This piece carries a drone's electronics and hangs on soft mounts, apart from the frame. It sees no flight or landing load except that of its own units.

From its centre, y to the rear, all fixings M3:

- hanging posts at (±53, ±148)
- antenna posts at (±42, ±95)
- autopilot, 44 x 94 mm, at (±17, ±40)
- modem, 27 x 57 mm, at (27, -164) and (27, -128)
- receiver, 30 x 44 mm, at (-25, -162) and (-25, -138)
- regulator board, 92 x 68 mm, on standoffs at (±41, 107) and (±41, 165)

Thin signal leads come up from below on both sides of the autopilot, and some leads near the front need tying down. The regulator board's six feed wires come up beside the autopilot too, on the side of negative x, in one fabric sleeve 8 mm thick. Bare solder joints face it under the regulator board. Hub posts leave 140 mm of width, and there are 400 mm of length. Sixty a year.

With only light units to hold, this can be a flat plate of insulating sheet. I choose 2 mm phenolic laminate: it weighs about half as much as aluminium, and a loose strand under the regulator board cannot short against it. It is routed from sheet, holes included.

The outline is 118 x 350 mm. The outer fixings at x = ±53 then keep 4.3 mm of laminate to the edge, and the plate stays clear of the hub posts.

The leads need a way up that does not rub on the edge, so I cut a slot of 80 x 10 mm on each side, centred at x = ±43. It lies 16 mm outside the autopilot's case, leaving room to bend a lead over into its plug. The 8 mm sleeve of the feed wires passes with 1 mm on each side, and its fabric guards them if the tray sways against it. Four short slots of 12 x 4.5 mm near the front take cable ties. Fixing holes are 3.4 mm and the plate's corners have 8 mm radii.

The part in CadQuery (millimetres):

```python
"""Avionics tray."""

import cadquery as cq

SIDES = (-1, 1)
CLEAR = {3: 3.4, 4: 4.5, 5: 5.5, 6: 6.6}
DECK_T = 2
TRAY_W = 118
TRAY_L = 350
DAMPER_AT = (73, 148)
CUP_REACH = 20
TRAY_POST_AT = (DAMPER_AT[0] - CUP_REACH, DAMPER_AT[1])
MAST_AT = (42, 95)
CARRIER_SCREW_AT = (17, 40)
MODEM_AT = (27, -146)
MODEM_SCREW_Y = 18
RECEIVER_AT = (-25, -150)
RECEIVER_SCREW_Y = 12
TRAY_SLOT_AT, TRAY_SLOT_L, TRAY_SLOT_W = (43, -3), 80, 10
TIE_SLOT, TIE_SLOT_X, TIE_SLOT_Y = (12, 4.5), 48, (-115, -134)
BOARD_Y = 136
BOARD_SCREW_AT = (41, 29)


def corners(x, y):
    return [(i * x, j * y) for i in SIDES for j in SIDES]


MODEM_HOLES = [(MODEM_AT[0], MODEM_AT[1] + s * MODEM_SCREW_Y) for s in SIDES]
RECEIVER_HOLES = [(RECEIVER_AT[0], RECEIVER_AT[1] + s * RECEIVER_SCREW_Y) for s in SIDES]
BOARD_HOLES = [(x, BOARD_Y + y) for x, y in corners(*BOARD_SCREW_AT)]
TRAY_HOLES = corners(*TRAY_POST_AT) + corners(*MAST_AT) + corners(*CARRIER_SCREW_AT) + MODEM_HOLES + RECEIVER_HOLES + BOARD_HOLES

tray = (
    cq.Workplane("XY")
    .box(TRAY_W, TRAY_L, DECK_T, centered=(True, True, False))
    .edges("|Z")
    .fillet(8)
)
tray = (
    tray.pushPoints([(s * TRAY_SLOT_AT[0], TRAY_SLOT_AT[1]) for s in SIDES])
    .slot2D(TRAY_SLOT_L, TRAY_SLOT_W, 90)  # cable ways
    .cutBlind(DECK_T)
)
tray = (
    tray.pushPoints([(s * TIE_SLOT_X, y) for s in SIDES for y in TIE_SLOT_Y])
    .slot2D(*TIE_SLOT)
    .cutBlind(DECK_T)
)
tray = tray.pushPoints(TRAY_HOLES).circle(CLEAR[3] / 2).cutBlind(DECK_T)

result = tray
```
